Air enters a robot vacuum's fan from a duct above it, and the joint between them leaks unless we seal it.

The fan's top face is flat out to a radius of 32 mm, with a 26 mm eye in the middle. The duct's floor lies 1.4 mm higher and has the same 26 mm hole on the same axis; round it the duct's nose ends at a radius of 18.5 mm. The fan stands on rubber mounts and must stay free to shake a little. Suction reaches 3,200 Pa when the way is blocked. The fan is fitted first and the duct lowered on it, out of sight. We build 60,000 a year.

The seal must be soft, or it would carry the fan's vibration past its rubber mounts into the duct. I use a flat ring of soft closed-cell foam 2 mm thick, squeezed to the 1.4 mm gap; open cells would let air through. That 30 percent takes up tolerance and shake without pushing hard on the mounts.

The bore is 26 mm, the same as both holes, so no edge stands in the stream. Outside it is 37 mm, as wide as the duct's nose can press, which leaves a sealing band 5.5 mm wide against 3,200 Pa.

The ring is cut on a steel-rule die from self-adhesive sheet. It is stuck to the fan beforehand, so it can't shift when the duct comes down on it.

The model, in OpenSCAD:

```openscad
// Eye gasket.

$fn = 96;

EYE_R = 13;

outside = 2 * EYE_R + 11;
inside = 2 * EYE_R;
t = 2;
eps = 0.01;

difference() {
    cylinder(d = outside, h = t);
    translate([0, 0, -eps])
        cylinder(d = inside, h = t + 2 * eps);
}
```
